- This is the end wall of a busway breaker plug. It closes the box and carries the switching handle.
- Positions are in mm behind the cover's front face / above the box's centre line.
- Box: side walls' inner faces at ±153, back's inner face 136.5 behind. The cover's inner face is 1.5 behind.
- Handle bearing: 27.8 barrel with a 34 flange outside, axis at 70 / -14.
- Outside: a sliding interlock on two M5 screws with 7 mm shoulders, at 100 / 105 and 100 / -44. A padlock bracket's foot, 17 x 50, centred at 125 / 123.
- Inside: a latch and an interlock plate on similar screws, at 30 / -14 and 80 / -67.
- A slim screwdriver must reach the cover's hook at 44 / 25.
- Load: 150 N in any direction at the handle's eye, 142 mm from the bearing's axis.
- Indoors, dry, IP20. 2,000 a year.

The hard case is a sideways pull on the handle: 150 N x 142 mm = 21 N·m, which tries to tilt the bearing in the wall. The wall is therefore 2 mm S355. In 1.5 mm sheet the same moment would give 1.8 times the bending stress.

It is laser-cut and bent, which needs no special dies at 2,000 a year. Three 17 mm flanges lap inside the box for spot welds. They stop 4.5 mm short of the rear corners, so the bends never meet. The front edge stays 0.5 mm clear of the cover.

The bearing drops into a 28 mm hole and its flange covers the edge for welding. The four M5 holes are only 5.2 mm, so each 7 mm shoulder seats on solid sheet, with a weld nut on the far side. The screwdriver gets a 6 mm hole, too small for a finger. The wall is powder-coated together with the box.

CAD program (build123d, mm):

```python
"""Handle end."""

from math import radians, tan
from build123d import *

THIN = 1.5
END_T = 2
BEND_R = 1.5
RELIEF = 0.5
SEAT_HOLE = 5.2
COVER_H = 314
BOX_H = COVER_H - 5
DEPTH = 138
END_FLANGE = 17
END_EDGE_Y = 2
HUB_Z = -14
HUB_Y = 70
BOSS_D = 28
KNEE_R = 12
SLIDE_SCREWS = [(100, z) for z in (105, -44)]
LATCH_PIVOT = (-40, 0)
PLATE_SCREW = (10, -53)
RELEASE_HOLE = (44, 25)
RELEASE_D = 6


def shifted(points, dx, dz):
    return [(x + dx, z + dz) for x, z in points]


def bent(points, thickness, radius=BEND_R, knee=None):
    """The section of a strip that is bent along a centre line; a knee has a wider radius."""
    here = Vector(points[0])
    with BuildLine(mode=Mode.PRIVATE) as centre:
        for corner, after in zip(points[1:], points[2:]):
            inward, outward = (Vector(corner) - here).normalized(), (Vector(after) - corner).normalized()
            setback = ((KNEE_R if corner == knee else radius) + thickness / 2) * tan(radians(inward.get_angle(outward) / 2))
            straight = Line(here, -inward * setback + corner)
            here = TangentArc(straight @ 1, outward * setback + corner, tangent=inward) @ 1
        Line(here, points[-1])
    left, right = (centre.wire().offset_2d(thickness / 2, side=side, closed=False) for side in (Side.LEFT, Side.RIGHT))
    ends = [Edge.make_line(left @ k, right.vertices().sort_by_distance(left @ k)[0]) for k in (0, 1)]
    return Face(Wire([*left.edges(), *right.edges(), *ends]))


def end_plate(t):
    """An end wall with three flanges that lap inside the box."""
    side, back, corner = BOX_H / 2 - THIN, DEPTH - THIN, 2 * t + RELIEF
    half = [(side - t / 2, -END_FLANGE), (side - t / 2, -t / 2)]
    with BuildPart(mode=Mode.PRIVATE) as plate:
        with BuildSketch(Plane.YZ.offset(END_EDGE_Y)):
            add(bent(half + [(-z, w) for z, w in reversed(half)], t, t))
        extrude(amount=back - corner - END_EDGE_Y)
        with BuildSketch(Plane.XZ):
            add(bent([(DEPTH / 2, -t / 2), (back - t / 2, -t / 2), (back - t / 2, -END_FLANGE)], t, t))
        extrude(amount=side - corner, both=True)
    return plate.part


with BuildPart() as end:
    add(end_plate(END_T))
    with Locations((HUB_Y, HUB_Z)):
        Hole(BOSS_D / 2)
    with Locations(SLIDE_SCREWS + shifted([LATCH_PIVOT, PLATE_SCREW], HUB_Y, HUB_Z)):
        Hole(SEAT_HOLE / 2)
    with Locations(RELEASE_HOLE):
        Hole(RELEASE_D / 2)

result = end.part
```
